- Closes an electronics box on the side of a robot's turning column.
- The box is cast aluminium, 210 x 148 mm outside, with 14 mm corner radii and a milled rim.
- Measured from the box's centre, four M5 threads lie at ±94 and ±63 mm.
- A foam cord, 4 mm wide and 3 mm high, lies in a 2 mm deep step inside the screws. The lid must press it level with the rim all round.
- IP65; wood dust, and knocks from passing tools.
- It comes off only for service.
- 500 a year, one in each robot.

The cord stands 1 mm proud, and the long sides have 188 mm between screws. A lid that bows there would leak, so bending stiffness matters most. I choose 4 mm S235: it is eight times as stiff as 2 mm sheet of the same steel, and three times as stiff as aluminium of equal thickness. At about 1 kg the extra mass does no harm on the column.

The outline repeats the box's, 210 x 148 mm with 14 mm corners, so no edge stands out to catch a sleeve. Four plain 5.5 mm holes take the M5 screws. The lid stays flat, because the seal's step is already in the box.

Laser cutting gives outline and holes in one go without a tool. Tumbling takes off the sharp edges, and a powder coat keeps rust away.

CAD program (FreeCAD, mm):

```python
"""Converter lid."""

import FreeCAD as App
import Part
from FreeCAD import Vector

CLEAR = {3: 3.4, 4: 4.5, 5: 5.5, 6: 6.6, 8: 9, 10: 11, 12: 13.5, 16: 17.5, 20: 22, 24: 26}
CONVERTER_BOX = {"size": (210, 148), "lid_screw": 5}
BOX_CORNER = 14
COVER_T = 4


def corners(length, width, about=(0, 0)):
    return [(about[0] + a * length / 2, about[1] + b * width / 2) for a, b in ((1, 1), (-1, 1), (-1, -1), (1, -1))]


def lid_screws(box):
    return corners(box["size"][0] - 22, box["size"][1] - 22)


box = CONVERTER_BOX
length, width = box["size"]

lid = Part.makeBox(length, width, COVER_T, Vector(-length / 2, -width / 2, 0))
upright = [e for e in lid.Edges if e.BoundBox.ZLength > COVER_T / 2]
lid = lid.makeFillet(BOX_CORNER, upright)

holes = [
    Part.makeCylinder(CLEAR[box["lid_screw"]] / 2, COVER_T + 2, Vector(x, y, -1))
    for x, y in lid_screws(box)
]
lid = lid.cut(holes)

result = lid
Part.show(result)
```
